- Needed: 40 a year. It ties a stainless steel rotor to the inner ring of its bearing, and a gear wheel stands on it.
- Datum: the top of the bearing's inner ring (160 to 167.7 across), height 0.
- The rotor has a pilot of 141.98 and, around it, a ledge out to 160 at -0.91, covered by a 0.91 shim.
- The ledge has 16 M3 threads on a circle of 150.4, every 22.5° from 0°. Every second one, from 0°, belongs to the wheel, whose screws come down from above.
- A 4 mm pin stands in the ledge on the same circle at 11.25° and reaches up into the wheel.
- The wheel's flat seat, 142 to 191.5 across, lies at height 4.
- Air and payload push the rotor down with 3.1 kN. The inner ring holds it up, through this piece.
- Baked at 150 °C, in air.

The rotor hangs on the bearing through this ring, so it overlaps the inner ring all round: 165 across, it reaches 2.5 over the bearing. The bore of 142.1 slips over the pilot, and the thickness of 4 puts the wheel at its height.

Eight sunk M3 screws hold it, with heads flush under the wheel. Each takes 3100/8 = 388 N. The load lies outside the screw circle and pries about the shim's inner edge, which raises that about 2.6 times, to 200 MPa in the thread. The wheel's eight screws pass through 3.4 holes between them and help. The pin passes through 4.5, so it does not locate the ring.

The material is 304, to expand with a stainless rotor in the bake. The ring is turned from tube, then drilled and countersunk on the mill.

The model, in OpenSCAD:

```openscad
// Inner clamp. Holds the bearing's inner ring on the rotor and seats the wheel

$fn = 96;
RING_FN = 360;
eps = 0.01;

CLEAR = [[2, 2.4], [2.5, 2.9], [3, 3.4], [4, 4.5], [5, 5.5]];
SUNK_HEAD = 2.24;
SPACER_PLAY = 0.05;
MAIN_BORE = 160;
MAIN_LAND = 2.5;
INNER_CLAMP_T = 4;
DRIVE_PIN_D = 4;
FACE_D = 142;
WHEEL_CIRCLE = 150.4;
WHEEL_SCREWS = 8;

// Places on a bolt circle about z.
module circle_z(d, count, z, start = 0) {
    for (k = [0 : count - 1])
        rotate([0, 0, start + 360 * k / count])
            translate([d / 2, 0, z])
                children();
}

// Holes are sunk along -z from the current place and open the face below.
module plain_hole(d, depth, above = 1) {
    translate([0, 0, -depth - eps])
        cylinder(d = d, h = depth + above + eps);
}

module countersunk_hole(d, depth, head_ratio = SUNK_HEAD) {
    head = head_ratio * d;
    clear = lookup(d, CLEAR);
    rotate_extrude()
        polygon([
            [0, eps],
            [head / 2, eps],
            [head / 2, 0],
            [clear / 2, -(head - clear) / 2],
            [clear / 2, -depth - eps],
            [0, -depth - eps]
        ]);
}

module clamp() {
    difference() {
        cylinder(r = MAIN_BORE / 2 + MAIN_LAND, h = INNER_CLAMP_T, $fn = RING_FN);
        translate([0, 0, -eps])
            cylinder(r = FACE_D / 2 + SPACER_PLAY, h = INNER_CLAMP_T + 2 * eps, $fn = RING_FN);

        // Passages
        circle_z(WHEEL_CIRCLE, WHEEL_SCREWS, INNER_CLAMP_T)
            plain_hole(lookup(3, CLEAR), INNER_CLAMP_T);

        // Clamp screws
        circle_z(WHEEL_CIRCLE, WHEEL_SCREWS, INNER_CLAMP_T, 180 / WHEEL_SCREWS)
            countersunk_hole(3, INNER_CLAMP_T);

        // Drive pin
        rotate([0, 0, 90 / WHEEL_SCREWS])
            translate([WHEEL_CIRCLE / 2, 0, INNER_CLAMP_T])
                plain_hole(lookup(DRIVE_PIN_D, CLEAR), INNER_CLAMP_T);
    }
}

clamp();
```
